- Corrects the front end of a wafer dryer's rotor, which is too light on one side.
- Needed: about 6,600 g mm about the spin axis, at −14° from the direction of the cassette's feet. Fine trimming happens later, elsewhere on the rotor.
- Sits on the inner face of the front ring. At that angle the ring's flat land, between its edge chamfers, runs from 126.8 to 151.9 mm radius; keep 2 mm of flat land all round for a weld.
- Up to 40 mm of height is free above the ring.
- Turns at 2,000 rpm in deionised water with acid traces, up to 80 °C; no crevices.
- One per rotor, 100 a year.

A plain cylinder parted off round bar is enough. It is 316L like the ring, so one filler suits both and the weld can close the joint all round.

The land and its weld margins allow about 21 mm across; 20 mm is the stock size below. Centred at 139 mm radius it leaves over 2 mm of flat on each side. The height follows from the balance: 6,600/139 is 47 g, which at 20 mm across takes 19 mm. That is well inside the free height and keeps the weight squat on its weld.

At full speed it pulls 0.047 x 0.139 x 209² = 285 N, little for a weld 63 mm round. The top edge has a 1 mm chamfer; the bottom edge stays square for the weld.

The model, in CadQuery:

```python
"""Balance weight."""

import cadquery as cq

WEIGHT_D, WEIGHT_H, WEIGHT_CHAMFER = 20, 19, 1

result = (
    cq.Workplane("XY")
    .circle(WEIGHT_D / 2)
    .extrude(WEIGHT_H)
    .faces(">Z")
    .edges()
    .chamfer(WEIGHT_CHAMFER)
)
```
